Upper half of the housing at the end of a drone's arm. It carries the motor and covers the speed controller. Datum: motor axis, at the height of the tube's axis; x points outward.

- Arm: 30 mm carbon tube ending at x = −42.5, with 3.1 mm holes in its top at x = −73 and −50 that set the motor upright.
- Motor foot: 44 mm flange at z = 16, three M3 threads on 18 mm radius; the shaft's end washer, 10 mm across, and its screw turn in the middle, down to z = 12. The turning bell, 71 mm across, starts at z = 20.
- Three 3.4 mm motor leads rise 28.3 mm from the axis, on the arm's side.
- Lower half: 72 mm round at the joint, with a nose for a lamp, 36 mm wide, out to x = 42; M3 threads at x = −73 and −64, y = ±21.5; through holes for M3 at (18, ±25). A gasket keeps the joint 1.2 mm open.
- Thrust 118 N up, torque 3 N m.
- Rain; 1,800 a year.

This half has to hold a motor square, grip a tube and shed rain, so I make it one die casting in A380, with 2 mm walls, drilled and tapped in a jig and powder coated. It parts on the tube's axis, so it leaves the die without slides.

The barrel grips 38 mm of tube. Thrust acts 62 mm from the middle of that grip: 7.3 N m, or two opposite forces of about 290 N, 25 mm apart. Four screws beside the tube clamp it. Heels outside the screws start 0.1 mm from the joint's middle plane and meet their partners as the screws tighten, which limits how far the ears bend. Two screws seat on bosses and enter the tube's holes, so the motor can't turn about the arm.

The motor's flange drops into a 44.2 mm pilot, 2 mm deep, which centres it. The rim ends at z = 18 and leaves 2 mm under the bell. The lead holes are 5 mm, to take grommets. Around the pilot runs a groove, 8 mm wide and 2 mm deep. Behind a closed rim, water would stand in it around the leads and seep down them to the speed controller. So the outer rim has three notches, 6 mm wide and down to the groove's floor at z = 16: one at the outer end, y = 0, and one on each side of the leads, at y = ±15 on the arm's side, because the drone tilts in flight and the leads' side is then often the lowest. There they clear the barrel, whose top would block a notch at y = 0.

The part in CadQuery (millimetres):

```python
"""Pod top."""

import math
import cadquery as cq

OUTER_D = 30
POD_R, POD_WALL, CAST_DRAFT = 36, 2, 2
POD_TOP = 16
POD_RIM = 18
RIM_DRAINS, RIM_DRAIN_W = ((33, 0), (-31, 15), (-31, -15)), 6  # at the outer end, and on each side of the leads, clear of the barrel
BARREL_R, BARREL_FROM, BARREL_BAND, TUBE_STOP = 17.5, -83, (18.7, 4), -42
NECK = ((-20, 29), (-44, 15))
NOSE_X = 42
NOSE_HALF = 18
NOSE_TOP = 12
EAR_XS, EAR_Y, EAR_H = (-73, -64), 21.5, 6.5
POD_FACE = 0.6  # the halves stand apart, so that the clamp screws squeeze the tube
HEEL, HEEL_Y, HEEL_FACE = (16, 2), 24.5, 0.1  # the ears meet on heels outside their screws, and lever the barrel onto the tube
POD_BOSS_D = 10.8
POD_SCREW = (18, 25)
LOCK_SCREWS = (-73, -50)
LOCK_BOSS_Z = 19.5
PHASE_R = 28.3
PHASE_ANGLES = (163, 180, 197)
PHASE_HOLE = 5
FLANGE_D = 44
POST_SCREW_R = 18
POST_SCREW_ANGLES = (0, 120, 240)


def tan(degrees):
    return math.tan(math.radians(degrees))


def polar(r, degrees):
    return r * math.cos(math.radians(degrees)), r * math.sin(math.radians(degrees))


def slope(inset, height):
    """The taper, in degrees, that moves a side inward by inset over height."""
    return math.degrees(math.atan2(inset, height))


def plan(z, x=0, y=0):
    """A level workplane."""
    return cq.Workplane("XY", origin=(x, y, z))


def turned(profile):
    """A solid of revolution about Z from (radius, height) points."""
    return cq.Workplane("XZ").polyline(profile).close().revolve(360, (0, 0), (0, 1))


def turned_x(profile):
    """A solid of revolution about X from (x, radius) points."""
    return cq.Workplane("XZ").polyline(profile).close().revolve(360, (0, 0), (1, 0))


def peg(d, z0, z1, draft=0.0):
    """A round boss or core pin, d across at z0, that narrows toward z1."""
    return turned([(0, z0), (d / 2, z0), (d / 2 - abs(z1 - z0) * tan(draft), z1), (0, z1)])


def block(x0, x1, y0, y1, z0, z1):
    return plan(z0, x0, y0).box(x1 - x0, y1 - y0, z1 - z0, centered=False)


def nose(wall, top):
    """The nose, inset by wall, with drafted sides and a leaning front."""
    back, lean = NOSE_X - wall * 1.05, tan(2 * CAST_DRAFT)
    low, high = [NOSE_HALF - wall - z * 2 * tan(CAST_DRAFT) for z in (-1, top)]
    sides = (
        cq.Workplane("YZ", origin=(20, 0, 0))
        .polyline([(-low, -1), (low, -1), (high, top), (-high, top)]).close()
        .extrude(NOSE_X - 20 + 2)
    )
    front = (
        cq.Workplane("XZ")
        .polyline([(20, -1), (back + lean, -1), (back - top * lean, top), (20, top)]).close()
        .extrude(NOSE_HALF + 2, both=True)
    )
    return sides.intersect(front)


NECK_PLAN = [*NECK, *[(x, -y) for x, y in reversed(NECK)]]
POD_SCREWS = [(POD_SCREW[0], s * POD_SCREW[1]) for s in (1, -1)]
EARS = [(x, s * EAR_Y) for x in EAR_XS for s in (1, -1)]
EAR_MID = sum(EAR_XS) / 2
BARREL_END = block(-20, 0, -30, 30, -5, 30).rotate((0, 0, 0), (0, 1, 0), 2 * CAST_DRAFT).translate((BARREL_FROM, 0, 0))
POD_GATE = block(NOSE_X - 1, NOSE_X, -10, 10, POD_FACE, POD_FACE + 1.2)


def make_outside():
    """The outside, standing up from the parting face."""
    band, band_to = BARREL_BAND[0], BARREL_FROM + BARREL_BAND[1]
    barrel = turned_x([
        (BARREL_FROM - 1, 0), (BARREL_FROM - 1, band), (band_to, band),
        (band_to + 1, BARREL_R), (-POD_R + 2.5, BARREL_R), (-POD_R + 3.5, 0),
    ])
    neck = plan(0).polyline(NECK_PLAN).close().extrude(13, taper=slope(2, 13))
    ears = plan(0, EAR_MID + 0.2).rect(2 * 8.6, 2 * (EAR_Y + 4.3)).extrude(EAR_H, taper=slope(0.3, EAR_H))
    flange = (
        plan(0, (EAR_XS[1] + NECK[1][0] + 8) / 2)
        .rect(2 * 16, 2 * (BARREL_R + 2))
        .extrude(3, taper=slope(0.15, 3))
    )
    heels = (
        plan(POD_FACE)
        .pushPoints([(EAR_MID, s * HEEL_Y) for s in (1, -1)])
        .rect(*HEEL)
        .extrude(HEEL_FACE - POD_FACE, taper=CAST_DRAFT)
    )
    return (
        peg(2 * POD_R, 0, POD_RIM, CAST_DRAFT)
        .union(barrel)
        .union(neck)
        .union(nose(0, NOSE_TOP))
        .union(POD_GATE)
        .union(ears)
        .union(flange)
        .cut(block(-110, 50, -40, 40, -20, POD_FACE))
        .cut(BARREL_END)
        .union(heels)
    )


def make_room():
    """The room inside, less the screw bosses."""
    bore = turned_x([
        (BARREL_FROM - 1, 0), (BARREL_FROM - 1, OUTER_D / 2 + 0.5), (BARREL_FROM + 1.5, OUTER_D / 2 + 0.5),
        (BARREL_FROM + 2.2, OUTER_D / 2), (TUBE_STOP, OUTER_D / 2), (TUBE_STOP + 0.3, 13), (-25, 13), (-24, 0),
    ])
    neck = plan(-1).polyline(NECK_PLAN).close().offset2D(-POD_WALL).extrude(11.5, taper=slope(2, 11.5))
    room = (
        peg(2 * (POD_R - POD_WALL), -1, POD_TOP - POD_WALL, 3)
        .union(bore)
        .union(neck)
        .union(nose(POD_WALL, NOSE_TOP - POD_WALL))
    )
    for x, y in POD_SCREWS:
        room = room.cut(peg(POD_BOSS_D, POD_RIM, -2, CAST_DRAFT).translate((x, y, 0)))
    return room


def make_pod_top():
    pod = make_outside().cut(make_room())
    for x in LOCK_SCREWS:
        pod = pod.union(peg(8.4, BARREL_R - 1.5, LOCK_BOSS_Z, 5).translate((x, 0, 0)))

    # Seat and pilot ring for the stator post
    pod = (
        pod.cut(peg(FLANGE_D + 0.2, POD_RIM + 1, POD_TOP))
        .cut(peg(16, POD_TOP + 1, 10))
        .cut(turned([
            (FLANGE_D / 2 + 2.5, POD_TOP), (POD_R - 3.5, POD_TOP),
            (POD_R - 3.2, POD_RIM + 1), (FLANGE_D / 2 + 2.2, POD_RIM + 1),
        ]))
    )

    # Notches in the outer rim let rain out of the groove around the pilot ring
    deep = POD_RIM + 1 - POD_TOP
    spread = 2 * deep * tan(CAST_DRAFT)
    pod = pod.cut(
        plan(POD_RIM + 1)
        .pushPoints(RIM_DRAINS)
        .rect(10 + spread, RIM_DRAIN_W + spread)
        .extrude(-deep, taper=CAST_DRAFT)
    )

    # Clamp, lock, post and phase holes
    pod = (
        pod.cut(plan(EAR_H + 0.5).pushPoints(EARS).circle(3.4 / 2).extrude(-EAR_H - 1.5))
        .cut(plan(LOCK_BOSS_Z + 0.5).pushPoints([(x, 0) for x in LOCK_SCREWS]).circle(3 / 2).extrude(-7))
        .cut(plan(POD_TOP + 0.5).pushPoints([polar(POST_SCREW_R, a) for a in POST_SCREW_ANGLES]).circle(3.4 / 2).extrude(-4.5))
        .cut(plan(POD_TOP + 0.5).pushPoints([polar(PHASE_R, a) for a in PHASE_ANGLES]).circle(PHASE_HOLE / 2).extrude(-4.5))
    )

    # Blind M3 holes: 9 of thread in an 11 deep tapping hole
    tap_r = (3 - 0.5) / 2
    tapped = turned([(0, -0.5), (3 / 2, -0.5), (3 / 2, 9), (tap_r, 9), (tap_r, 11), (0, 11 + 0.6 * tap_r)])
    for x, y in POD_SCREWS:
        pod = pod.cut(tapped.translate((x, y, POD_FACE)))
    return pod


result = make_pod_top()
```
